The rear camera of an underwater vehicle looks out through an acrylic dome, which must not be the first thing to touch a wall. Two of these guards stand upright, one on each side of it. Distances run aft from the housing rim's rear face.

- The dome is 82 mm across and its tip is at 47 mm.
- The rim is 5 mm thick, with a clamping ring 8.5 mm thick behind it. Both have 4.5 mm holes at the corners of a 78 mm square round the dome's axis.
- The vehicle's frame meets a flat wall at 49 mm and takes the heavy blow.
- A snagged tether can pull sideways at the tip with 25 N.
- At least 35° each side of the dome's axis must stay in view.
- Fresh water; 24 a year; replaceable on site.

A thin rod hides little of the picture, so each guard is a U of 4 mm stainless rod, threaded M4 at both ends and bent. No welding is needed.

The legs are 78 mm apart to suit the holes. They are 58 mm long to the crossbar's middle, so its outer side lies at 48 mm, 1 mm beyond the dome and 1 mm short of the frame. Legs 3 mm longer would put it at 51 mm, 2 mm beyond the frame: the guard would then meet a flat wall first and pass the heavy blow to the housing's rim. Seen from the dome's centre, the bar stands about 42° off the axis.

The legs start 12 mm ahead of the rim's rear face. Threads 25.5 mm long pass rim and ring, with room for a nut on each side, so the guard can be set and locked.

The tether's 25 N gives each leg 12.5 N at 34 mm from the nut. At the thread's 3.1 mm root that is about 145 MPa, which the rod bears. The bends have a 6 mm inside radius, one and a half times the rod.

The model, in OpenSCAD:

```openscad
// Guard hoop.

$fn = 96;

HOOP_D = 4;
HOOP_SQUARE = 78;
HOOP_R = 8;
HOOP_REACH = 46;  // the reach is to the crossbar's middle; its outer side lies between the dome's tip and the frame
HOOP_TAIL = 12;
eps = 0.01;

// A U of rod with both legs threaded; the legs begin at y = 0.
module hoop(d, width, leg, r) {
    for (side = [0, 1]) mirror([side, 0, 0]) {
        // leg
        translate([width / 2, 0, 0])
            rotate([-90, 0, 0])
                cylinder(d = d, h = leg - r + eps);
        // bend
        translate([width / 2 - r, leg - r, 0])
            rotate_extrude(angle = 90)
                translate([r, 0])
                    circle(d = d);
    }
    // crossbar
    translate([0, leg, 0])
        rotate([0, 90, 0])
            cylinder(d = d, h = width - 2 * r + 2 * eps, center = true);
}

hoop(HOOP_D, HOOP_SQUARE, HOOP_TAIL + HOOP_REACH, HOOP_R);
```
